A shopping cart's basket hangs by its back wall from two steel cross brackets, each 42 mm high, centred 530 and 800 mm above the floor. Their faces lean by 2 degrees, so that the lower one stands 9 mm further forward. Each has M6 nuts 115 mm to either side of the centre line. Their screws come from inside the basket, each pair through a steel strap 30 mm high that spreads its pull, and each screw through a steel sleeve in the wall, 8 mm across and 3 mm long. Uprights 364 mm apart flank the back wall. The front may reach 310 mm ahead of the upper bracket, and the rim must stay below 880 mm. It holds 25 kg in at least 25 litres while someone leans on the front rim with 200 N, which pulls 340 N on the upper bracket. Spilt liquid must run out. 800 a year.

The whole load leaves through the back wall, so that is where the stiffness goes. The basket is moulded in polypropylene, which survives knocks and spills, with 3 mm walls that lean by 2 degrees and so lie flat on the brackets.

It is 280 mm wide in front, 340 mm at the back and 290 mm deep at the top, and holds about 30 litres. Two ribs across the back, at 774 and 826 mm, enclose the upper bracket and lead its pull out to the corners. Between and above them the wall has no openings except the screw holes.

Elsewhere triangles pierce the walls, from about 26 mm at the top to 11 mm low down, where small goods lie. Four slides form them. The floor is smooth inside; a grid of ribs 12 mm high stiffens it from below, with 25 drain holes of 10 mm between. The rim steps down 30 mm at the rear.

The model, in FreeCAD:

```python
"""Basket. Heights count from the floor; the front faces -y, and the middle of the upper bracket's face lies at y = -73.3."""

import math
import FreeCAD as App
import Part
from FreeCAD import Vector

INNER_X = 182
BOLT_SLEEVE = (6.4, 8, 3)  # bore, outside and length of the steel sleeves round the screws
BASKET_TOP, BASKET_STEP, BASKET_BOTTOM, BASKET_WALL, BASKET_DRAFT = 866, 836, 461, 3, 2
BASKET_FRONT, BASKET_REAR, BASKET_HALVES, BASKET_CORNER, BASKET_FOOT = -361, -71, (140, 170), 30, 24
STEP_Y = (-219, -193)
HOLE_SIZES = ((758, 26), (645, 18), (590, 13), (0, 11))  # above this height, triangles of this side
END_HOLES = [  # x, z, turn
    (-84, 810, 0), (-51, 816, 30), (-13, 803, 60), (15, 820, 90), (80, 820, 20), (42, 794, 0), (-78, 770, 0), (-43, 770, 0), (13, 774, 0), (83, 777, 60), (-91, 736, 20),
    (-52, 743, 70), (-16, 739, 0), (9, 747, 50), (46, 748, 100), (77, 740, 30), (-64, 716, 80), (-36, 714, 10), (21, 718, 60), (50, 709, 110), (95, 710, 40),
    (-4, 703, 90), (-87, 687, 20), (-63, 676, 70), (-22, 677, 0), (20, 675, 50), (79, 691, 100), (-96, 657, 30), (62, 668, 80), (38, 662, 10), (88, 652, 60),
    (-73, 643, 110), (-46, 651, 40), (-11, 654, 90), (-50, 629, 20), (-24, 627, 70), (-84, 618, 0), (15, 639, 50), (64, 636, 100), (40, 626, 30), (2, 618, 80),
    (-77, 594, 10), (-44, 600, 60), (-95, 581, 110), (-13, 595, 40), (12, 594, 90), (29, 608, 20), (66, 611, 70), (89, 621, 0), (-80, 563, 50), (-56, 574, 100),
    (-29, 576, 30), (-2, 574, 80), (32, 573, 10), (51, 585, 60), (80, 590, 110), (-88, 540, 40), (-48, 538, 90), (-14, 552, 20), (16, 555, 70), (57, 558, 0),
    (92, 562, 50), (-71, 520, 100), (-27, 528, 30), (-1, 531, 80), (40, 535, 10), (-47, 510, 60), (-9, 510, 110), (28, 517, 40), (59, 526, 90), (82, 535, 20),
    (83, 511, 70),
]
SIDE_HOLES = [  # y, z, turn
    (-311, 820, 60), (-265, 821, 15), (-236, 801, 110), (-294, 791, 0), (-272, 767, 60), (-239, 768, 100), (-205, 776, 0), (-170, 780, 30), (-137, 775, 0),
    (-112, 752, 60), (-301, 748, 20), (-236, 739, 70), (-188, 749, 0), (-150, 745, 50), (-125, 725, 100), (-160, 718, 30), (-196, 713, 80), (-271, 723, 10),
    (-250, 715, 60), (-304, 707, 110), (-281, 700, 40), (-177, 696, 90), (-138, 692, 20), (-218, 688, 70), (-261, 684, 0), (-309, 681, 50), (-280, 668, 100),
    (-239, 659, 30), (-197, 668, 80), (-162, 662, 10), (-116, 667, 60), (-298, 650, 110), (-280, 638, 40), (-248, 638, 90), (-213, 643, 20), (-183, 632, 70),
    (-155, 631, 0), (-138, 641, 50), (-134, 618, 100), (-213, 618, 30), (-192, 617, 80), (-164, 607, 10), (-126, 592, 60), (-262, 619, 110), (-293, 618, 40),
    (-236, 602, 90), (-202, 594, 20), (-177, 594, 70), (-162, 584, 0), (-126, 570, 50), (-261, 597, 100), (-296, 599, 30), (-221, 585, 80), (-182, 574, 10),
    (-144, 561, 60), (-206, 567, 110), (-251, 572, 40), (-274, 570, 90), (-192, 550, 20), (-160, 542, 70), (-130, 542, 0), (-291, 556, 50), (-262, 552, 100),
    (-235, 546, 30), (-210, 541, 80), (-158, 524, 10), (-130, 517, 60), (-190, 523, 110), (-304, 539, 40), (-280, 529, 90), (-249, 525, 20), (-227, 520, 70),
    (-211, 506, 0), (-182, 504, 50), (-156, 500, 100), (-135, 500, 30), (-294, 513, 80), (-264, 507, 10),
]
BRACKET_Z = (530, 800)
BASKET_SCREW_X = 115
BACK_RIBS, BACK_RIB_HALF, BACK_RIB_Y = (774, 826), 153, -52  # lead the upper strap's pull out to the corners
FLOOR_RIBS, FLOOR_RIB_PITCH, FLOOR_RIB_H, FLOOR_RIB_RAMP = 4, 50, 12, 15  # each way, under the floor, so that its inside is smooth
DRAIN_D, DRAIN_PITCH = 10, 47  # a hole in each field between them
SIDES = (1, -1)


def tan(degrees):
    return math.tan(math.radians(degrees))


def rounded(corners):
    """The arcs and lines of a closed outline."""
    ends = []
    for (a, _), (p, r), (b, _) in zip(corners[-1:] + corners, corners, corners[1:] + corners[:1]):
        p = Vector(*p)
        u, v = (Vector(*a) - p).normalize(), (Vector(*b) - p).normalize()
        half = u.getAngle(v) / 2
        ends.append((p + u * (r / math.tan(half)), p + (u + v).normalize() * (r / math.sin(half) - r), p + v * (r / math.tan(half))) if r else (p,))
    edges = []
    for arc, following in zip(ends, ends[1:] + ends[:1]):
        if len(arc) > 1:
            edges.append(Part.Arc(*arc).toShape())
        edges.append(Part.LineSegment(arc[-1], following[0]).toShape())
    return edges


def inset(corners, d):
    """The same outline, d further in."""
    points = [Vector(*p) for p, _ in corners]
    hand = math.copysign(1, sum(a.cross(b).z for a, b in zip(points, points[1:] + points[:1])))
    out = []
    for a, p, b, (_, r) in zip(points[-1:] + points, points, points[1:] + points[:1], corners):
        u, v = (p - a).normalize(), (b - p).normalize()
        q = p + Vector(-u.y - v.y, u.x + v.x, 0) * (hand * d / (1 + u.dot(v)))
        out.append(((q.x, q.y), r and max(r - d * hand * math.copysign(1, u.cross(v).z), 0.8)))
    return out


def both_halves(half):
    return half + [((-u, v), r) for (u, v), r in half[::-1]]


def wire(corners, z):
    return Part.Wire(rounded(corners)).translated(Vector(0, 0, z))


def face(points):
    return Part.Face(Part.makePolygon(points + points[:1]))


def prism(corners, start, end, draft=0):
    """An outline drawn from start to end along z; with draft it narrows on the way."""
    if not draft:
        return Part.Face(wire(corners, start)).extrude(Vector(0, 0, end - start))
    return Part.makeLoft([wire(corners, start), wire(inset(corners, abs(end - start) * tan(draft)), end)], True, True)


def rod(d, a, b, draft=0):
    """A cylinder from a to b; with draft it narrows on the way."""
    way = b - a
    if not draft:
        return Part.makeCylinder(d / 2, way.Length, a, way)
    return Part.makeCone(d / 2, d / 2 - way.Length * tan(draft), way.Length, a, way)


def rib(a, b, foot, top, t=2.2):
    """A drafted rib whose crest runs from a to b; foot is the way from its crest to its root."""
    across = (b - a).cross(foot).normalize()
    thin, thick = across * (top / 2), across * (t / 2)
    return Part.makeLoft([Part.makePolygon([p - thin, p + thin, p + foot + thick, p + foot - thick, p - thin]) for p in (a, b)], True, True)


ON_BASKET = {z: App.Placement(Vector(0, BASKET_REAR - (BASKET_TOP - z) * tan(BASKET_DRAFT), z), App.Rotation(Vector(1, 0, 0), -BASKET_DRAFT)) for z in BRACKET_Z}
BASKET_TOE = (BASKET_HALVES[1] - BASKET_HALVES[0]) / (BASKET_REAR - BASKET_FRONT)
BASKET_PLAN, BASKET_MIDDLE = both_halves([((BASKET_HALVES[0], BASKET_FRONT), 0), ((BASKET_HALVES[1], BASKET_REAR), 0)]), (BASKET_FRONT + BASKET_REAR) / 2
BASKET_SCREWS = [ON_BASKET[z] * App.Placement(Vector(k * BASKET_SCREW_X, 0, 0), App.Rotation()) for z in BRACKET_Z for k in SIDES]


def basket_body(d):
    """The basket as a full block, d inside its skin."""
    bottom, top = BASKET_BOTTOM + d, BASKET_TOP + 5 + d
    low = bottom - 50  # the corners are rounded on a longer block, which is then cut to length

    def depth(z):
        return d + (BASKET_TOP - z) * tan(BASKET_DRAFT)

    def on_side(y, z):
        return Vector(BASKET_HALVES[0] + (y - BASKET_FRONT) * BASKET_TOE - depth(z) * math.hypot(1, BASKET_TOE), y, z)

    profile = face([Vector(0, BASKET_FRONT + depth(low), low), Vector(0, BASKET_REAR - depth(low), low),
                    Vector(0, BASKET_REAR - depth(top), top), Vector(0, BASKET_FRONT + depth(top), top)])
    beyond = face([on_side(-500, low - 10), on_side(100, low - 10), on_side(100, top + 10), on_side(-500, top + 10)])
    half = profile.extrude(Vector(300, 0, 0)).cut(beyond.extrude(Vector(400, 0, 0))).Solids[0]
    half = half.makeFillet(BASKET_CORNER - d, [e for e in half.Edges if e.BoundBox.ZLength > 1 and e.CenterOfMass.x > 1])
    half = half.cut(Part.makeBox(500, 700, 100, Vector(-100, -550, bottom - 100))).Solids[0]
    half = half.makeFillet(BASKET_FOOT - d, [e for e in half.Edges if e.BoundBox.ZMax < bottom + 1 and e.CenterOfMass.x > 1])
    return half.fuse(half.mirror(Vector(0, 0, 0), Vector(1, 0, 0))).removeSplitter().Solids[0]


def above_rim(r=4):
    block = prism([((-500, BASKET_TOP), 0), ((STEP_Y[0], BASKET_TOP), r), ((STEP_Y[1], BASKET_STEP), r), ((100, BASKET_STEP), 0), ((100, 1000), 0), ((-500, 1000), 0)], -300, 300)
    # the outline's x and y become y and z
    return block.transformed(App.Placement(Vector(), App.Rotation(Vector(1, 1, 1), 120)).toMatrix())


def triangle_pin(side):
    radius = side / math.sqrt(3) + 1
    corners = [((radius * math.cos(math.radians(a)), radius * math.sin(math.radians(a))), 1.2) for a in (90, 210, 330)]
    return prism(corners, -3, BASKET_WALL + 3, 2)


def basket_holes():
    """The triangles of each wall, by the way that the wall faces."""
    pins = {side: triangle_pin(side) for _, side in HOLE_SIZES}
    up = Vector(0, 0, 1)

    def triangle(at, way, turn):
        pin = pins[next(side for z, side in HOLE_SIZES if at[2] > z)]
        way = Vector(*way)
        facing = App.Rotation(way.cross(up), up, way * -1, "ZXY")
        return pin.transformed(App.Placement(Vector(*at), facing * App.Rotation(up, turn)).toMatrix())

    def lean(z):
        return (BASKET_TOP - z) * tan(BASKET_DRAFT)

    holes = {"-Y": [triangle((x, BASKET_FRONT + lean(z), z), (0, -1, 0), turn) for x, z, turn in END_HOLES],
             "+Y": [triangle((-x, BASKET_REAR - lean(z), z), (0, 1, 0), turn) for x, z, turn in END_HOLES if z < BACK_RIBS[0] - 22]}
    for place in BASKET_SCREWS:
        start = place.multVec(Vector(0, 2, 0))
        holes["+Y"].append(rod(BOLT_SLEEVE[1] + 0.45, start, start - Vector(0, 8, 0), 1))
    for k, way in zip(SIDES, ("+X", "-X")):
        holes[way] = [triangle((k * (BASKET_HALVES[0] + (y - BASKET_FRONT) * BASKET_TOE - lean(z)), y, z), (k, 0, 0), k * turn) for y, z, turn in SIDE_HOLES]
    return holes


def back_rib(z):
    root = BASKET_REAR - BASKET_CORNER
    plan = both_halves([((BACK_RIB_HALF + 1, root), 0), ((BACK_RIB_HALF - 2, BACK_RIB_Y), 12)])
    bar = rib(Vector(-INNER_X, BACK_RIB_Y + 1, z), Vector(INNER_X, BACK_RIB_Y + 1, z), Vector(0, root - BACK_RIB_Y - 2, 0), 1.6, 2.8)
    return bar.common(prism(plan, z - 3, z + 3))


def floor_ribs():
    """A grid whose ends ramp up into the rounding of the floor."""
    crest, root = BASKET_BOTTOM - FLOOR_RIB_H, BASKET_BOTTOM + 2.5
    lines, foot = [(i - (FLOOR_RIBS - 1) / 2) * FLOOR_RIB_PITCH for i in range(FLOOR_RIBS)], Vector(0, 0, root - crest)
    plan = inset(BASKET_PLAN, (BASKET_TOP - BASKET_BOTTOM) * tan(BASKET_DRAFT) + BASKET_FOOT * 0.6)
    ribs = [rib(Vector(x, BASKET_FRONT, crest), Vector(x, BASKET_REAR, crest), foot, 1.6, 2) for x in lines]
    ribs += [rib(Vector(-INNER_X, BASKET_MIDDLE + y, crest), Vector(INNER_X, BASKET_MIDDLE + y, crest), foot, 1.6, 2) for y in lines]
    grid = ribs[0].multiFuse(ribs[1:]).removeSplitter()
    return grid.common(prism(plan, root, crest - 1, 90 - FLOOR_RIB_RAMP))


def drains():
    """The middle one is drilled, and has no draft."""
    fields = range(-FLOOR_RIBS // 2, FLOOR_RIBS // 2 + 1)
    spots = [((i * DRAIN_PITCH, BASKET_MIDDLE + j * DRAIN_PITCH), 1 if i or j else 0) for i in fields for j in fields]
    return [rod(DRAIN_D, Vector(*p, BASKET_BOTTOM - 1), Vector(*p, BASKET_BOTTOM + BASKET_WALL + 2), taper) for p, taper in spots]


def make_basket():
    basket = basket_body(0).multiFuse([back_rib(z) for z in BACK_RIBS] + [floor_ribs()]).removeSplitter()
    basket = basket.cut(basket_body(BASKET_WALL))
    basket = basket.cut([above_rim(), *drains()])
    return basket.cut([hole for wall in basket_holes().values() for hole in wall])


result = make_basket()
Part.show(result)
```
